Two fans cool the electronics in a robot's base. They draw air through a vent in the service panel, and this part joins them to it. Measure from the centre of the panel's inner face, inward and up.

- Vent: 163 × 22 mm, centred 20 mm below the panel's centre.
- Fans: two, 60 × 60 × 15 mm, 35 g each, holes 50 mm apart, M4, with 1 mm guards on their inner sides.
- Fans and duct come out with the panel through an opening of 170 × 76 mm, centred on it. A rail behind it covers its top 6 mm, which leaves 170 × 70 mm, centred 3 mm below the panel's centre.
- A shelf's edge stands 44 mm inward, 31 mm below the centre; from 68 mm to the left of the centre it comes as near as 27 mm.
- The air, about 8.5 l/s, should go upward to warm units overhead.
- No air may bypass the vent in quantity.
- Indoor air with some dust. The panel is painted steel, 1.2 mm.
- 300 a year.

To send the air upward, the fans' face leans back by 15°. The duct becomes a wedge-shaped pan, about 8 mm deep at the top and 26 mm at the bottom. The deep end lies behind the vent, where the air comes in.

I fold it from 1.2 mm DC01, the same as the panel, so it can be tacked on and painted with it. At 167.4 mm wide and 70 × cos 15° = 68 mm high, it passes what the rail leaves of the opening with over 1 mm all round, if it is tacked on with its middle 3 mm below the panel's centre. With fans and guards it reaches about 40 mm inward, short of the shelf; where the shelf comes nearer there is only the pan.

Two 55 mm mouths have 48 cm² together, so they don't throttle the air. Each fan is held by two screws across its corners, enough for 35 g. The pan has 5.4 mm holes for pressed-in nuts, because its inside can't be reached once it is on the panel.

CAD program (build123d, mm):

```python
"""Fan duct."""

import math
from functools import cache
from build123d import *

SIDES = (-1, 1)  # right, left
SKIN = 1.2
CLINCH = {3: (4.2, 6.3, 1.5), 4: (5.4, 7.9, 2), 6: (8.7, 11, 4)}  # self-clinching nuts: hole, body, height
FAN_HOLES = 50
FAN_MOUTH = 55
FAN_U = 31
DUCT = (167.4, 70)
DUCT_DEPTH = 17
DUCT_TILT = 15


def folded(corners, t, r=None):
    """The section of a folded sheet: one face runs through the corners, and the metal lies to its left."""
    r, face = r or t, [Vector(*c) for c in corners]
    ways = [(b - a).normalized() for a, b in zip(face, face[1:])]
    lefts = [Vector(-w.Y, w.X) for w in ways]
    back = [p + (m + n) * (t / (1 + m.dot(n))) for p, m, n in zip(face, [lefts[0], *lefts], [*lefts, lefts[-1]])]
    outside = [u.cross(v).Z > 0 for u, v in zip(ways, ways[1:])]
    with BuildSketch() as section:
        with BuildLine():
            FilletPolyline(*face, radius=[r + t if o else r for o in outside])
            FilletPolyline(*back, radius=[r if o else r + t for o in outside])
            Line(face[0], back[0])
            Line(face[-1], back[-1])
        make_face()
    return section.sketch


@cache
def make_fan_duct():
    """A wedge-shaped pan behind the service panel's vent; the fans stand on z = 0, and come out of the hatch with the panel.

    The origin is the middle of the fans' face, 17 inward of the panel's inner face and 3 below its centre; z points inward and 15 degrees upward.
    """
    (a, b), tilt, bend = (side / 2 for side in DUCT), math.radians(DUCT_TILT), 2 * SKIN
    shallow, deep = (DUCT_DEPTH + s * b * math.sin(tilt) for s in SIDES)
    top, bottom = ((y + depth * math.sin(tilt), -depth * math.cos(tilt)) for y, depth in ((b, shallow), (-b, deep)))
    upper, lower = (s * (b - 0.2 - bend * math.tan(math.pi / 4 - s * tilt / 2)) for s in (1, -1))
    with BuildPart() as duct:
        extrude(Plane.XZ * folded([(a, -deep), (a, 0), (-a, 0), (-a, -deep)], SKIN), DUCT[1], both=True)
        with BuildSketch(Plane.YZ):
            Polygon((upper, 0), (lower, 0), (lower, -bend), bottom, top, (upper, -bend), align=None)
        extrude(amount=DUCT[0], both=True, mode=Mode.INTERSECT)
        extrude(Plane.YZ * folded([top, (b, 0), (-b, 0), bottom], SKIN), a - bend - 0.2, both=True)
        with Locations(*FANS):
            Hole(FAN_MOUTH / 2, SKIN + 0.5)
        with Locations(*FAN_NUTS):
            Hole(CLINCH[4][0] / 2, SKIN + 0.5)
    return duct.part


FANS = [(s * FAN_U, 0) for s in SIDES]
FAN_NUTS = [(u + s * FAN_HOLES / 2, s * FAN_HOLES / 2) for u, _ in FANS for s in SIDES]  # two across the corners of each

result = make_fan_duct()
```
